The top plate of a small lunar rover must throw the electronics' heat to the sky while the sun shines on it. Polished metal alone radiates too little. Design the surface layer that goes on it.

- Plate: 164 x 239 mm, corners 6 mm, edges broken by 0.3 mm.
- Net heat to shed at 20 °C, with the sun 45 degrees high: 8 W.
- From the plate's centre, front -y: a 32 mm port at y 51, its edge also broken by 0.3 mm.
- Sixteen screw heads, 3.8 mm across, at x ±77.5, y ±27.5 and ±82.5, and at y ±115, x ±19.5 and ±58.5. They shift up to 1.05 mm with temperature and must stay reachable.
- Two 1 mm spring pins come up at x ±69.5, y -90.
- The lander's stops press on the surface there, and at x ±69.5, y 104. Under each stop a 6 mm post stands flush in a 7.5 mm hole in the plate; the pins come up through the front two.
- Three a year.

The surface must reflect sunlight and yet radiate heat. A clear film with a mirror behind it does both: the mirror returns the light and the plastic radiates. I use self-adhesive silvered FEP, 0.13 mm thick, bought to an absorptance of 0.08 and an emittance of 0.8, both to be measured. PET would yellow in the sun's ultraviolet and take in more heat.

Its 0.0376 m² takes in 962 x 0.08 x 0.0376 = 2.9 W and sheds 419 x 0.8 x 0.0376 = 12.6 W at 20 °C, so 9.7 W is left for the electronics.

A plotter's knife cuts it on its liner, as FEP gives off poisonous fumes under a laser. The outline, 163.4 x 238.4 mm, and the 32.6 mm port stop where the plate's broken edges begin, so no edge hangs free to lift. Holes of 6 mm clear the 3.8 mm heads through their shift. Holes of 3 mm let the pins out. At the rear stops the film runs on unbroken.

The model, in CadQuery:

```python
"""Radiator film."""

import cadquery as cq

BREAK = 0.3  # lead-in chamfers and broken edges
LID_W = 164
LID_L = 239
LID_R = 6
SCREW_INSET, SIDE_PITCH, END_PITCH = 4.5, 55, 39
LID_SCREWS = [(s * (LID_W / 2 - SCREW_INSET), (k - 1.5) * SIDE_PITCH) for s in (-1, 1) for k in range(4)]
LID_SCREWS += [((k - 1.5) * END_PITCH, s * (LID_L / 2 - SCREW_INSET)) for s in (-1, 1) for k in range(4)]
PORT_D, PORT_Y = 32, 51
FILM_T, FILM_HOLE_D = 0.13, 6
RAIL_X = 69.5
FRONT_LAND_Y = -90
FRONT_LANDS = [(s * RAIL_X, FRONT_LAND_Y - PORT_Y) for s in (-1, 1)]  # from the port's centre
PLUNGER_D = 3

film = (
    cq.Workplane("XY")
    .rect(LID_W - 2 * BREAK, LID_L - 2 * BREAK)  # ends where the lid's chamfers begin
    .extrude(FILM_T)
    .edges("|Z")
    .fillet(LID_R - BREAK)
    .faces(">Z")
    .workplane(origin=(0, PORT_Y, 0))
    .hole(PORT_D + 2 * BREAK)
    .pushPoints(FRONT_LANDS)  # for the plungers' pins
    .hole(PLUNGER_D)
    .faces(">Z")
    .workplane(origin=(0, 0, 0))
    .pushPoints(LID_SCREWS)
    .hole(FILM_HOLE_D)
)

result = film
```
